A satellite antenna with a built-in compass has to stand on the top plate of a drone's frame. Please design what goes between them.

The antenna is a flat-bottomed disc, 50 mm across and 40 g. Its underside must be 11 mm above the plate, because it overhangs a screw head 4 mm high and the canopy is close above. Taking the antenna's axis as datum, that screw stands 16.8 mm forward and its head is 7 mm across. An opening in the plate begins 13 mm behind the axis. The foot has to fit between the two.

There must be nothing magnetic in it. The plate vibrates with the rotors; take 10 g. We build 100 machines a year, and neither the plate nor the antenna has holes for this.

With no holes on either side, the stand has to be bonded, so it needs two flat faces and little between them. That makes a spool: 24 mm rims, 1.5 mm thick at the edge, on a hollow stem of 15 mm with a 12 mm bore.

The foot reaches 12 mm from the axis. It stays 1 mm from the opening and 1.3 mm from the screw's head, and the antenna passes 7 mm over that head.

At 10 g the antenna pulls with 4 N. Each ring-shaped face has about 340 mm² for double-sided tape, so the bond is hardly loaded. Cones behind the rims lead the load into the 1.5 mm stem wall and support the thin edges.

The stand is 9.4 mm high, which leaves room for the tape. Sintered faces are rough and want a foam tape, 0.8 mm thick, and two layers of it make up the 11 mm. On a stand that filled the 11 mm alone, they would put the antenna's underside at 12.6 mm, 1.6 mm too high under the canopy.

PA12 doesn't disturb the compass. Sintering makes the waisted shape in one piece, where a mould would need to open sideways, and 100 a year don't pay for one.

The model, in CadQuery:

```python
"""Antenna stand. A spool, stuck to the upper plate; it lifts the antenna over a deck screw, close under the canopy."""

import cadquery as cq

STAND_H = 9.4  # 0.8 mm of foam tape on each face makes it up to 11
STAND_D = 24
STAND_T = 1.5


def half_section(points):
    """The face that is revolved about Z: (radius, height) corners."""
    return cq.Workplane("XZ").polyline(points).close()


rim, stem = STAND_D / 2, STAND_D / 4
part = half_section([(stem, 0), (rim, 0), (rim, STAND_T), (stem + STAND_T, 2 * STAND_T), (stem + STAND_T, STAND_H - 2 * STAND_T),
                     (rim, STAND_H - STAND_T), (rim, STAND_H), (stem, STAND_H)]).revolve(360, (0, 0, 0), (0, 1, 0))

result = part
```
